A driverless truck's bumper ends at the bottom in a thin rail, 20 mm high and 4 thick, that carries a contact strip. The rail needs a stiffener inside its upper edge, so that 500 N on the strip doesn't bend it. From its foremost inside point the rail follows an arc of 526.5 mm radius for 46 degrees each way, then 12 mm of straight, a corner of 46 mm radius, and straight sides 800 apart that end 307 mm back. A brace 70 mm wide supports the middle from below, with its top 4 mm under the rail's edge. A laser scanner turns 5 mm above that edge and must see out over it. The truck's nose stands inside the rail's ends; its corners, of 170 mm radius, are centred 230 mm either side of the middle and 394.7 mm back. Indoor use, 100 a year.

The rail alone is weak against a push from the front. Between the brace and a corner it runs free for about 400 mm, so 500 N bends it with 50 N m. Its section modulus of 20 x 4² / 6 = 53 mm³ would give over 900 MPa.

A flat strip laid inside the curve resists in its own plane. At 28 mm wide and 4 thick it has 4 x 28² / 6 = 523 mm³, and the stress falls to 96 MPa, which S235 takes.

I cut it by laser in one piece, with its outer edge on the rail's inside curve. It needs no rolling, and it also holds the rolled rail to shape during welding. At 4 mm it fills the step between the brace and the rail's edge, so nothing rises into the scanner's view. It stops 20 mm short of the rail's ends, which leaves room to weld those and keeps it 8 mm clear of the truck's nose. At full length it would run 3 mm into the nose.

The model, in CadQuery:

```python
"""Bumper lip."""

import math
import cadquery as cq

HALF_W = 400
BUMPER_T, BUMPER_Y, BUMPER_BACK, BUMPER_R, BUMPER_SWEEP = 4, -1036, -421, 50, 46
SLIT_BACK = -725
LIP_W = 28


def sin(degrees):
    return math.sin(math.radians(degrees))


def cos(degrees):
    return math.cos(math.radians(degrees))


def polar(r, degrees, centre=(0, 0)):
    return centre[0] + r * cos(degrees), centre[1] + r * sin(degrees)


BOW_FLAT = 12


def bow_radius(half_w, corner_r, sweep):
    return (half_w - BOW_FLAT * cos(sweep) - corner_r * (1 - sin(sweep))) / sin(sweep)


def bow(half_w, front, corner_r, sweep, back, inset=0):
    """The plan of a bowed front: one large arc, a short flat, a corner and a straight side each way."""
    flat, big = BOW_FLAT, bow_radius(half_w, corner_r, sweep)
    centre = (half_w - corner_r, front + big - (big - corner_r) * cos(sweep) + flat * sin(sweep))
    a, b = polar(big - inset, sweep - 90, (0, front + big)), polar(corner_r - inset, sweep - 90, centre)
    m, c, d = polar(corner_r - inset, sweep / 2 - 45, centre), polar(corner_r - inset, 0, centre), (half_w - inset, back)

    def left(p):
        return -p[0], p[1]

    return (
        cq.Workplane("XY")
        .moveTo(*left(a))
        .threePointArc((0, front + inset), a)
        .lineTo(*b)
        .threePointArc(m, c)
        .lineTo(*d)
        .lineTo(*left(d))
        .lineTo(*left(c))
        .threePointArc(left(m), left(b))
        .close()
    )


BUMPER = (HALF_W + BUMPER_T, BUMPER_Y, BUMPER_R, BUMPER_SWEEP)


def make_bumper_lip():
    """Its underside is z = 0. The rail's foremost inside point lies at x = 0, y = -1032, and +y runs back."""
    inside = bow(*BUMPER, BUMPER_BACK, inset=BUMPER_T + LIP_W).extrude(BUMPER_T)
    return bow(*BUMPER, SLIT_BACK - 20, inset=BUMPER_T).extrude(BUMPER_T).cut(inside)


result = make_bumper_lip()
```
